We need the equipment shelf that sits just ahead of the engine firewall in a petrol-driven drone. It spans 145 mm from the rear face of a 4 mm frame (the datum) to the front face of the 6 mm firewall. Both have slots 25.2 mm wide, centred 47.5 mm either side of the centre line; they are 3.2 mm high in the frame and 4.4 mm in the firewall, with their bottoms level.

On top go an ignition module without lugs, 70 x 50 x 25 mm and 130 g, centred 31 mm behind the datum, and the throttle servo. The servo's shaft points up on the centre line, 75 mm behind the datum. Its 40 x 20 mm body lies crosswise, from 10 mm to port to 30 mm to starboard, and hangs by lugs with screw holes on 48 x 10 mm. It can push its rod with 100 N. Air ducts leave 155 mm of width. Expect vibration, petrol vapour and 4 g; 20 a year.

The frame and the firewall stand at the right distance, so a flat sheet with tenons locates itself and needs no brackets. Over its tenons it is 155 mm long and can't enter between two fixed frames, so it goes into the front one first, and the firewall is then slid on from behind. I cut it by laser from 3 mm plywood, which fits the 3.2 mm slots, and varnish it against fuel. In the firewall's 4.4 mm slots it lies on the bottom, and thickened epoxy fills the 1.4 mm above it.

The sheet is 132 mm wide, inside the 155 mm between the ducts. Two 25 mm tenons at each end run right through frame and firewall and are glued there. The rod's push therefore goes into both along the sheet's own plane, where it is stiffest.

The servo drops into a 40.6 x 20.6 mm cut-out and rests on its lugs, with four 1.7 mm pilot holes for thread-forming screws. The rod runs about 20 mm above the sheet, so its 100 N also pull at the screws, with some 65 N each on one side. That is too much for 3 mm of plywood under vibration, so a 7 x 30 mm rail of 6 mm plywood with the same pilot holes is glued beneath each lug, and the 2.2 mm screws are 13 mm long. The ignition module has no lugs, so two slots beside it, 18 mm long, take a 16 mm strap that passes under the shelf. A 90 x 26 mm opening behind the servo takes out about 5 g.

The part in CadQuery (millimetres):

```python
"""Shelf. The datum, the frame's rear face, lies at y = 219; +y points aft, +x to port, and z = 0 is the underside."""

import cadquery as cq

PLY = 3
FRAME_PLY = 4
THICK_PLY = 6
PILOT = 1.7  # for 2.2 thread-forming screws
REAR_Y = 219
FIREWALL_Y = 370
TENON = (35, 60)
SHELF_HALF = 66
STRAP_WIDTH = 16
IGNITION, IGNITION_Y = (70, 50, 25), 250
ENGINE_Y = 440  # centre of its mounting plate
THROTTLE_Y = -26
SERVO_LENGTH, SERVO_WIDTH, SERVO_SHAFT = 40, 20, 10
SERVO_HOLES = [(x, y) for x in (-14, 34) for y in (-5, 5)]  # 40 x 20 case, holes on 48 x 10
LONG_LINK = 120
SERVO_Y = ENGINE_Y + THROTTLE_Y - LONG_LINK  # the throttle servo's shaft, at x = 0; its case extends to starboard


def span(centre, size):
    return centre - size / 2, centre + size / 2


def window(xs, ys, r=0):
    """A rectangular block through the ply."""
    block = (
        cq.Workplane("XY")
        .moveTo(sum(xs) / 2, sum(ys) / 2)
        .rect(xs[1] - xs[0], ys[1] - ys[0])
        .extrude(PLY)
    )
    return block.edges("|Z").fillet(r) if r else block


shelf = window(span(0, 2 * SHELF_HALF), (REAR_Y, FIREWALL_Y - THICK_PLY))

# tenons
tenon = window(TENON, (REAR_Y - FRAME_PLY, FIREWALL_Y))
shelf = shelf.union(tenon).union(tenon.mirror("YZ"))

# servo cutout
shelf = shelf.cut(
    window(
        (SERVO_SHAFT - SERVO_LENGTH - 0.3, SERVO_SHAFT + 0.3),
        span(SERVO_Y, SERVO_WIDTH + 0.6),
    )
)
screws = (
    cq.Workplane("XY")
    .pushPoints([(-x, SERVO_Y - y) for x, y in SERVO_HOLES])
    .circle(PILOT / 2)
    .extrude(PLY)
)
shelf = shelf.cut(screws)

# strap slots
slot = window((IGNITION[0] / 2, IGNITION[0] / 2 + 3), span(IGNITION_Y, STRAP_WIDTH + 2))
shelf = shelf.cut(slot).cut(slot.mirror("YZ"))

shelf = shelf.cut(window((-45, 45), (324, 350), 8))

result = shelf
```
